An encoder spindle is driven by a motor shaft whose axis may miss it by a few hundredths of a millimetre. We need the piece between them: it must pass on the angle without any play, while sliding up to 0.05 mm in every turn at 3000 r/min.

Each shaft ends in a 20 mm round stainless face with a tongue across it, 4 mm wide and 4 mm high, with 0.6 mm lead-ins. The two tongues cross at 90°, and the faces they stand on are 9.2 mm apart, give or take a few tenths. The torque is only a few N mm, from bearing drag and the spindle's inertia. The fitter joins it blind, by pushing the encoder on. It runs greased, from cold to about 100 °C. 5,000 a year.

Sliding without play means that the slots must press on the tongues, so the disc is its own spring. Phosphor bronze is springy and runs well on greased stainless steel.

Both slots are 3.92 mm wide, so the 4 mm tongues open them by 0.08 mm. Each slot is 7.2 mm deep in a disc 8 mm long, although the tongue enters only 3.4 mm. What remains is a web 0.8 mm thick that bends. A 15 mm bore leaves a 2.5 mm wall and keeps the webs soft. I estimate 10 N on the tongue, to be tested. At 8.75 mm radius that is 87 N mm, far above the torque.

The 8 mm length leaves 0.6 mm to each face for tolerances and heat. Lead-ins of 0.6 mm at the slots help the blind joining. The disc is turned and bored from bar, and the slots are milled.

CAD program (CadQuery, mm):

```python
"""Coupling disc."""

import cadquery as cq

COUPLING_D = 20
TONGUE_W = 4
TONGUE_LEAD = 0.6
OLDHAM_L = 8
OLDHAM_BORE = 15
OLDHAM_WEB = 0.8
OLDHAM_SLOT = TONGUE_W - 0.08  # each web is a spring that closes its slot on the greased tongue with 10 N, at 190 MPa, hot or cold

disc = cq.Workplane("XY").circle(COUPLING_D / 2).circle(OLDHAM_BORE / 2).extrude(-OLDHAM_L)
half = [(OLDHAM_SLOT / 2 + TONGUE_LEAD, 0), (OLDHAM_SLOT / 2, -TONGUE_LEAD), (OLDHAM_SLOT / 2, OLDHAM_WEB - OLDHAM_L)]
for plane in (cq.Plane.named("YZ"), cq.Plane(origin=(0, 0, -OLDHAM_L), xDir=(1, 0, 0), normal=(0, 1, 0))):
    slot = (
        cq.Workplane(plane)
        .polyline([*half, *[(-x, z) for x, z in half[::-1]]])
        .close()
        .extrude(COUPLING_D, both=True)
    )
    disc = disc.cut(slot)

result = disc
```
